This part joins magnets, shaft and propeller in a drone's outrunner motor. Heights are from the top face of the upper bearing.

- Bearing: inner ring 10.6 mm outside, then seal and outer ring out to 16 mm. Only the inner ring may be touched.
- Shaft: 8.04 mm seat, pressed in, with a 12 mm head that rests on your top face.
- Magnet ring: 61.8 mm inside, 64.4 mm outside, top edge at +3 mm, bonded to you.
- Windings: fixed, radius 17.5 to 27 mm, up to +1.5 mm.
- Shroud: fixed, 65.6 mm bore, ends at +2.5 mm.
- Propeller hub: sits at +8 mm, four M3 screws at (±8, ±5).

It turns at up to 5,400 rpm with 3.1 N m and 78 N of lift. The motor needs air drawn up through it, and gets wet. Keep within 75 mm diameter. Eight an aircraft makes 4,000 a year.

Magnets and shaft must run true to each other, so I turn the bell from 6061-T6, then mill its air slots, tumble and anodise it.

A 10.4 mm boss bears on the bearing's inner ring. Round it a 15.6 mm step hangs 0.3 mm above the seal and shields it. A 61.74 mm spigot, 2 mm high, centres the magnet ring, whose edge meets a shoulder at +3 mm.

The underside lies at +1 mm, which would strike the windings. A recess from 26 to 58 mm diameter lifts it to +5.5 mm there and saves weight.

Twelve slots, 10 mm wide, run outward from the recess. Above the magnet ring each leaves an opening 1.5 mm high, through which the spinning bell throws air out.

The disc is 69 mm across. At the hub screws it is 7 mm thick, enough for 6 mm of thread. Torque loads each screw with 3.1 / (4 x 0.0094) = 82 N. Lift passes into the shaft's head.

CAD program (build123d, mm):

```python
"""Rotor bell. The top face of the upper bearing lies at z = 34, and up is +z."""

import copy
from build123d import *

POST_TOP_Z = 34
BEARING_ID = 8
RING_ID = 61.8
RING_OD = 64.4
BELL_D = 69
BELL_Z = 37
BELL_TOP = 42
BELL_FOOT, BELL_BOSS, SHIELD_D, SHIELD_Z = POST_TOP_Z + 1, 10.4, 15.6, POST_TOP_Z + 0.3  # the bell bears on the upper bearing's inner ring, and shields its seal
FAN_SLOTS, FAN_W, FAN_Z = 12, 10, 38.5  # slots under the bell pump air up through the stator
BELL_RECESS = (26, 58, 39.5)  # inside, outside, floor
HUB_SCREWS = [(x, y) for x in (-8, 8) for y in (-5, 5)]
CUT = Mode.SUBTRACT


def outline(points, radius=0, plane=Plane.XY):
    """A sketch through the points, with rounded corners."""
    ahead = points[1:] + points[:1]
    if sum(a[0] * b[1] - a[1] * b[0] for a, b in zip(points, ahead)) < 0:
        return outline(points[::-1], radius, plane)
    face = Face(Wire.make_polygon(points))
    corners = [Vector(b) for a, b, c in zip(points[-1:] + points, points, ahead) if (Vector(b) - Vector(a)).get_angle(Vector(c) - Vector(b)) > 0.5]
    if radius:
        face = face.fillet_2d(radius, [v for v in face.vertices() if any((Vector(v) - p).length < 0.01 for p in corners)])
    return plane * face


def level(z):
    return Plane.XY.offset(z)


def block(x0, x1, y0, y1, z0, z1):
    return Solid.make_box(x1 - x0, y1 - y0, z1 - z0, Plane((x0, y0, z0)))


def section(points):
    """A half section (radius, z), to revolve about Z."""
    return outline(points, plane=Plane.XZ)


def tube(d, bore, z0, z1):
    with BuildPart() as piece:
        with BuildSketch(level(z0)):
            Circle(d / 2)
            Circle(bore / 2, mode=CUT)
        extrude(amount=z1 - z0)
    return piece.part


def pattern(feature, places):
    return [place * copy.deepcopy(feature) for place in places]


def round_about(count, start=0):
    return [Rot(0, 0, start + 360 / count * k) for k in range(count)]


BELL_UNDER = [(BEARING_ID / 2, POST_TOP_Z), (BELL_BOSS / 2, POST_TOP_Z), (BELL_BOSS / 2, SHIELD_Z), (SHIELD_D / 2, SHIELD_Z), (SHIELD_D / 2, BELL_FOOT),
              (RING_ID / 2 - 0.33, BELL_FOOT), (RING_ID / 2 - 0.03, BELL_FOOT + 0.3), (RING_ID / 2 - 0.03, BELL_Z), (RING_OD / 2, BELL_Z),
              (RING_OD / 2, FAN_Z), (BELL_D / 2, FAN_Z)]
BELL_OVER = [(BELL_D / 2, BELL_TOP - 1.5), (BELL_D / 2 - 1.5, BELL_TOP), (BEARING_ID / 2 + 0.4, BELL_TOP), (BEARING_ID / 2, BELL_TOP - 0.4)]

with BuildPart() as bell:
    revolve(section(BELL_UNDER + BELL_OVER), Axis.Z)
    inner, outer, floor = BELL_RECESS
    add(tube(outer, inner, BELL_FOOT, floor), mode=CUT)
    add(pattern(block(outer / 2 - FAN_W / 2, BELL_D, -FAN_W / 2, FAN_W / 2, BELL_FOOT, FAN_Z), round_about(FAN_SLOTS)), mode=CUT)
    with Locations(*HUB_SCREWS):
        Hole(3 / 2)

result = bell.part
```
